A 100 W servo motor inside a robot's elbow drives a toothed belt that runs straight up to a shaft 55 mm above its own, and it needs a mount that lets a fitter tighten the belt. Sideways and up from the elbow axis, the motor's shaft is at (0, 20) and two cast posts with faces 12 mm across and M4 threads stand at (±27, 40), facing the motor; the motor has a 40 mm square flange with a 30 mm pilot, 2.5 mm high, and four M4 threads, 6 mm deep, on a 46 mm circle at 45° to the vertical. Peak torque is 0.53 N m on a pulley of 22.9 mm pitch diameter, the space is dry, and 3,000 are needed a year.

A flat plate between motor and posts does the job, laser cut from 3 mm mild steel and zinc plated. The motor's pilot sits in a 30.2 mm hole, and four 4.5 mm holes take screws into its flange.

The belt runs vertically, so the holes at the posts are vertical slots, 4.5 mm wide with 2 mm of travel. The drive pulls with 0.53 / 0.01146 = 46 N. Two M4 screws at 2 N m clamp with 2.5 kN each and hold 2 x 2,500 x 0.15 = 750 N by friction, which leaves plenty for belt tension.

The outline is a taut line round the holes: 67 mm wide at the posts and narrower at the bottom. At ±27 the post screws' heads clear the motor's flange by 3.5 mm, so a key reaches them beside the motor.

The part in FreeCAD (millimetres):

```python
"""J4 motor plate."""

import math
import FreeCAD as App
import Part
from FreeCAD import Vector


def polar(radius, angle, about=(0, 0)):
    return about[0] + radius * math.cos(math.radians(angle)), about[1] + radius * math.sin(math.radians(angle))


def bolt_circle(d, angles, about=(0, 0)):
    return [polar(d / 2, a, about) for a in angles]


def spaced(count):
    return tuple((k + 0.5) * 360 / count for k in range(count))


def grid(us, vs):
    return [(u, v) for u in us for v in vs]


def slot(at, width, travel, angle=0):
    return [(*polar(s * travel / 2, angle, at), width / 2) for s in (-1, 1)]


def tangents(outline):
    """The straight spans of an outline, from each circle to the next."""
    circles = [(Vector(u, v, 0), r) for u, v, r in outline]
    spans = []
    for (p, r), (q, s) in zip(circles, circles[1:] + circles[:1]):
        turn = App.Rotation(Vector(0, 0, 1), -math.degrees(math.acos((r - s) / (q - p).Length)))
        out = turn.multVec((q - p).normalize())
        spans.append((p + out * r, q + out * s))
    return spans


def taut(outline):
    """The closed line of an outline."""
    spans = tangents(outline)
    edges = []
    for (a, b), (c, d), (u, v, r) in zip(spans, spans[1:] + spans[:1], outline[1:] + outline[:1]):
        out = ((b - a).normalize() - (d - c).normalize()).normalize()
        edges.append(Part.LineSegment(a, b).toShape())
        edges.append(Part.Arc(b, Vector(u, v, 0) + out * r, c).toShape())
    return Part.Wire(edges)


class Motor:
    """An AC servo motor with brake and encoder; the flange face is at z = 0 and the sockets face +x."""
    def __init__(self, pcd, pilot):
        self.pcd = pcd
        self.pilot = pilot


class Pulley:
    """A toothed pulley; its flanged end is at z = 0."""
    def __init__(self, pitch, teeth):
        self.pitch = pitch
        self.teeth = teeth


def centres(a, b, belt):
    """The distance between two pulleys that a belt of this length gives."""
    free = belt - a.pitch * (a.teeth + b.teeth) / 2
    return (free + math.sqrt(free ** 2 - 2 * (a.pitch * (a.teeth - b.teeth) / math.pi) ** 2)) / 4


FOREARM_RISE = 75
CLEAR = {4: 4.5}
SMALL = Motor(46, 30)
SMALL_PULLEY, J4_PULLEY = Pulley(3, 24), Pulley(3, 40)
BELTS = {"J4": (J4_PULLEY, SMALL_PULLEY, 207)}
SPAN = {axis: centres(*belt) for axis, belt in BELTS.items()}
TENSION = 2
PLATE = 3
J4_MOTOR = (0, FOREARM_RISE - SPAN["J4"])
J4_POSTS = grid((-27, 27), (40,))
J4_PLATE = [(16, 4, 6), (27, 40, 6.5), (-27, 40, 6.5), (-16, 4, 6)]


def pad(outline, height):
    """An outline raised from z = 0."""
    return Part.Face(taut(outline)).extrude(Vector(0, 0, height))


def flat_piece(outline, thickness, holes=(), windows=()):
    """A piece of sheet with round holes [(d, places)] and windows."""
    part = pad(outline, thickness)
    for d, places in holes:
        for u, v in places:
            part = part.cut(Part.makeCylinder(d / 2, thickness, Vector(u, v, 0)))
    for window in windows:
        part = part.cut(pad(window, thickness))
    return part


holes = [(SMALL.pilot + 0.2, [J4_MOTOR]), (CLEAR[4], bolt_circle(SMALL.pcd, spaced(4), J4_MOTOR))]

result = flat_piece(J4_PLATE, PLATE, holes, [slot(p, CLEAR[4], TENSION, 90) for p in J4_POSTS])
Part.show(result)
```
